Behind an oven's hot chamber, a strip of cabinet floor must be shielded from heat at up to about 250 °C, while the sheet leg that carries the chamber's rear stands in the same strip. Taking the chamber's rear face and the supporting floor as datum, the leg is 1.2 mm thick and 330 mm wide, and its foot runs back 20 mm along the floor, with screw heads 4.3 mm high. Insulation stands at 64 mm to the rear and at 171 mm to either side of the centre line, wiring begins about 125 mm up, and 400 pieces are needed a year by a shop without glass wool.

A plain block would sit on the screw heads and leave a gap under its whole length. I keep the block and cut a step along its lower front edge, 5 mm high, which clears the heads by 0.7 mm. The step runs to 20 mm, the end of the foot, then slopes down to the floor at 25 mm. The rest of the underside lies flat on the floor and carries the piece.

The front face starts 1.2 mm behind the chamber, against the leg, and the rear face butts on the insulation at 64 mm. The length is 342 mm, filling the space between the sides. At 56 mm high it stays well below the wiring.

Ceramic fibre board bears the temperature and holds the cut edge. Because the section is the same from end to end, a band knife can cut it from slab. The name alone is not enough for the order, though: the common aluminosilicate fibre gives off dust that is classed as a carcinogen when breathed in. I therefore specify board of alkaline earth silicate fibre, which the lungs clear much sooner and which also bears 250 °C with ease. It is still cut under dust extraction and with a dust mask on. A comment in the model below names the fibre and these precautions.

The model, in FreeCAD:

```python
"""Leg batt. Covers the floor behind the chamber's leg; cut away over the leg's foot"""

import FreeCAD as App
import Part
from FreeCAD import Vector

SHEET = 1.2
LIP = 20
RIM_Y = -10
CHAMBER_L = 440
END_T = 6
END_Y = RIM_Y + CHAMBER_L + END_T
BATT = 56
BATT_X = 171
BATT_TO = 500

LEG_BATT_SECTION = [(SHEET, 5), (LIP, 5), (LIP + 5, 0), (BATT_TO - END_Y, 0), (BATT_TO - END_Y, BATT), (SHEET, BATT)]

points = [Vector(-BATT_X, y, z) for y, z in LEG_BATT_SECTION]
section = Part.Face(Part.makePolygon(points + points[:1]))
# Board of alkaline earth silicate fibre, not aluminosilicate; cut it under dust extraction, with a dust mask on
wool = section.extrude(Vector(2 * BATT_X, 0, 0))

result = wool
Part.show(result)
```
